- The bottom end of a weight stack's selector, an upright steel tube 25 mm outside with a 2 mm wall, needs a lead-in.
- When only the upper weights are lifted, the tube is drawn out of the lower ones. On the way down it has to find their 27 mm holes again, while swaying a few millimetres.
- Datum: the tube's lower end. The frame is 62 mm below it at rest.
- It must never be wider than the tube, and it must not drop out after repeated knocks against the weights' plastic edges.
- It carries no load apart from those knocks, and should be quiet.
- One per machine, 20,000 a year.

A cone does the finding. It narrows from the tube's 25 mm to a flat 10 mm nose, 14 mm below the tube's end. With a 27 mm hole, the nose still enters when the tube hangs 8.5 mm off centre, and the slope brings it in from there.

I mould it in TPE, which is quiet against the weights and lets the piece hold itself. A 10 mm long plug goes up into the tube's 21 mm bore. It measures about 21.7 mm at the shoulder and 21.3 mm at its end, so it starts easily and grips harder as it is pushed home. No glue or screw is needed.

The inside is cored out, with walls of roughly 2 to 4 mm. That keeps the moulding free of sink marks and lets the plug squeeze in. The shoulder seats on the tube's end and takes the knocks.

CAD program (CadQuery, mm):

```python
"""Selector tip. Leads the selector back into the stack. Drawn nose up: z = 0 is the tube's lower end, and +Z points down in the machine"""

import cadquery as cq

BAR = (25, 2)
SQUEEZE = 0.03  # the plug's shoulder is wider than the bore by this share of the tube's outside diameter


def turned(profile):
    """A round piece from its half section (radius, z)."""
    return cq.Workplane("XZ").polyline(profile).close().revolve(360, (0, 0, 0), (0, 1, 0))


r, plug = BAR[0] / 2, (1 + SQUEEZE) * BAR[0] / 2 - BAR[1]

result = turned([(0, 14), (5, 14), (r, 2), (r, 0), (plug, 0), (plug - 0.2, -10), (plug - 2, -10), (plug - 2.3, 2), (3.5, 11.5), (0, 11.5)])
```
